This part closes the top of a driverless cart's nose and carries its control panel, which is also the service hatch. Measured from the nose's rear edge, the 2 mm steel shell below has sides at ±270 mm, corners of 50 mm radius and a front arc of 620 mm radius that reaches 285 mm forward; its upper edge is level for 48 mm and then falls at 10.5°. The 3 mm panel lies on the slope, 6 mm inside the outline, from 4 mm below the brow. Its M4 screws sit at x = ±255, 30 mm down the slope, and at x = ±150, 207 mm down. A display frame 172 mm wide hangs under it, starting 21 mm below the brow. A scanner 80 mm square, whose socket stands out 8 mm behind, must pass through on its stand of 144 × 60 mm when the panel is off; a hand must also reach the two near sensors in the nose's front corners and a junction box. 120 a year.

The shell sets the outline, so what I choose is the sheet, the opening and the rim. I take 2 mm S235 like the shell, lasered flat and bent once at the brow by 10.5°; it is then welded to the shell's edge.

The opening follows the outline 28 mm inside it. That leaves a rim on which the panel rests about 22 mm wide, with space for clinch nuts that clear the shell's wall. At the rear it stops 17 mm below the brow: the display's frame passes with 4 mm to spare, and the panel still covers 13 mm of sheet.

The hatch is then about 484 mm wide and 196 mm deep along the slope, enough for the scanner on its stand and for a hand beside it. Four 5.4 mm holes take M4 clinch nuts, because 2 mm of sheet holds too little thread for a panel that is taken off in service.

CAD program (CadQuery, mm):

```python
"""Nose top. Open under the panel, so that a hand reaches the scanner, the near sensors and the junction box.

-y is ahead and z is up from the floor; the nose's rear edge is at y = 10, the brow at y = -38, and the level top at z = 287.
"""

import math
import cadquery as cq

CLINCH = {4: (5.4, 7.9, 2), 5: (6.4, 8.7, 2), 6: (8.7, 11, 4)}  # self-clinching nuts: hole, outside, height
HALF = 270
DECK = 287
SEAM = 10
APEX, FRONT_R, CORNER_R, SHELL = -275, 620, 50, 2
CORNER_FLAT = 6  # a flat between the rolled front and each corner
BROW_Y = -38
TILT = 10.5
FRONT_ANGLE = math.asin((HALF - CORNER_R) / math.hypot(FRONT_R - CORNER_R, CORNER_FLAT)) - math.atan2(CORNER_FLAT, FRONT_R - CORNER_R)
CORNER_Y = APEX + FRONT_R - (FRONT_R - CORNER_R) * math.cos(FRONT_ANGLE) + CORNER_FLAT * math.sin(FRONT_ANGLE)
PANEL_APEX = (APEX - BROW_Y) / math.cos(math.radians(TILT))
DISPLAY_Y = -35
PANEL_SCREWS, HATCH_RIM = [(-255, -30), (255, -30), (-150, -207), (150, -207)], 28  # the panel is the nose's service hatch; its screws' heads are painted with it
SIN, COS = math.sin(math.radians(TILT)), math.cos(math.radians(TILT))
SLOPE = cq.Plane(origin=(0, BROW_Y, DECK), xDir=(1, 0, 0), normal=(0, -SIN, COS))


def nose_plan(out, rear, apex=APEX):
    """The nose's outline, grown by out, back to y = rear."""
    ux, uy = math.cos(FRONT_ANGLE), math.sin(FRONT_ANGLE)
    ax, ay = uy * (FRONT_R + out), apex + FRONT_R - ux * (FRONT_R + out)
    bx, by = ax + ux * CORNER_FLAT, ay + uy * CORNER_FLAT
    cx, cy = HALF + out, CORNER_Y + apex - APEX
    return (
        cq.Workplane("XY")
        .moveTo(-cx, rear)
        .lineTo(-cx, cy)
        .tangentArcPoint((-bx, by), relative=False)
        .lineTo(-ax, ay)
        .threePointArc((0, apex - out), (ax, ay))
        .lineTo(bx, by)
        .tangentArcPoint((cx, cy), relative=False)
        .lineTo(cx, rear)
        .close()
    )


# the nose's top line, from the seam to the front, and back along the sheet's underside
front_y = APEX - 10
front_z = DECK - (BROW_Y - front_y) * math.tan(math.radians(TILT))
inner_brow = (BROW_Y + SHELL * math.tan(math.radians(TILT / 2)), DECK - SHELL)
sheet = (
    cq.Workplane("YZ", origin=(-HALF, 0, 0))
    .polyline([
        (SEAM, DECK),
        (BROW_Y, DECK),
        (front_y, front_z),
        (front_y + SHELL * SIN, front_z - SHELL * COS),
        inner_brow,
        (SEAM, DECK - SHELL),
    ])
    .close()
    .extrude(2 * HALF)
    .edges(cq.selectors.NearestToPointSelector((0, BROW_Y, DECK)))
    .fillet(4 + SHELL)
    .edges(cq.selectors.NearestToPointSelector((0, *inner_brow)))
    .fillet(4)
)

hatch = (
    nose_plan(-HATCH_RIM, DISPLAY_Y + 18, PANEL_APEX)
    .extrude(4 * SHELL)
    .edges("|Z")
    .edges(">Y")
    .fillet(10)
    .translate((0, 0, -2 * SHELL))
    .rotate((0, 0, 0), (1, 0, 0), TILT)
    .translate((0, BROW_Y, DECK))
)
screw_holes = cq.Workplane(SLOPE).pushPoints(PANEL_SCREWS).circle(CLINCH[4][0] / 2).extrude(-SHELL)

top = sheet.intersect(nose_plan(0, SEAM).extrude(DECK + 1)).cut(hatch).cut(screw_holes)

result = top
```
